A cart's lifting deck is located by four upright posts, each sliding in one bush. Design that bush; 120 a year.

The post is 60 mm in diameter, ground and hard chromed. All four are fixed square to the deck, 1,440 mm apart across the cart and 1,240 mm along it. The bush goes into a steel sleeve with a 75 mm bore, 50 mm deep, between a shoulder of 64 mm bore above and a flat plate below. A wiper above keeps out most of the grinding dust.

Travel is 150 mm at up to 400 mm/min, about 40 strokes a shift. Side load is about 4.5 kN, or 9 kN if only two posts bear. If the lifting cylinders fall out of step, the deck leans by up to 1 degree, and the bush must not jam. Nobody will lubricate it.

Dry running on chrome at this crawl suits acetal, and a plain ring is quickly turned from tube.

The sleeve shuts the bush in at both ends, so it fills the 50 mm depth and needs no flange. The outside is 75.1 mm, a light press in the 75 mm bore, and the bore closes by about the same 0.1 mm.

Lean sets the bore. With 1 mm chamfers, 48 mm of length guides the post, and 1 degree over that takes 0.84 mm. Turned to 61 mm, the bore would be about 60.9 once pressed in. That would leave 0.9 mm of play, enough for one post alone. But the four lean together, and at the height of the bushes their centres then spread by 1/cos 1 degree: 0.29 mm over the 1,900 mm diagonal. Each post sits half of that off centre, which takes 0.29 mm from its play. So the bush needs 0.84 + 0.29 = 1.13 mm, and a 61 mm bore would be 0.23 mm short: it would grip before the deck leans by 1 degree. So the bore is turned to 61.5 mm, about 61.4 once pressed in. That gives 1.4 mm of play, with 0.27 mm to spare for tolerances and for warm acetal, which swells inward. A closer fit would grip the post when the deck leans; the cost is a deck that can shift by that play.

At 9 kN the mean pressure is 9,000 / (60 x 48) = 3.1 MPa, low for acetal, though a leaning post will load the edges more.

CAD program (CadQuery, mm):

```python
"""Guide bush."""

import cadquery as cq

GUIDE_BUSH = (61.5, 75, 50)  # the bore has room for four posts that lean together by 1 degree
BUSH_PRESS = 0.1  # a plastic bush's bore closes by as much


def half_section(*points):
    """The section of a turned piece, from (diameter, z) corners."""
    return cq.Workplane("XZ").polyline([(d / 2, z) for d, z in points]).close()


def sleeve_section(bore, d, length, edge=0.5, z=0):
    return half_section((bore + 2 * edge, z), (d - 2 * edge, z), (d, z + edge), (d, z + length - edge), (d - 2 * edge, z + length),
                        (bore + 2 * edge, z + length), (bore, z + length - edge), (bore, z + edge))


def plain_ring(bore, d, length, edge=0.5):
    return sleeve_section(bore, d, length, edge).revolve(360, (0, 0, 0), (0, 1, 0))


def make_guide_bush():
    """Acetal on hard chrome: it runs dry."""
    return plain_ring(GUIDE_BUSH[0], GUIDE_BUSH[1] + BUSH_PRESS, GUIDE_BUSH[2], 1)


result = make_guide_bush()
```
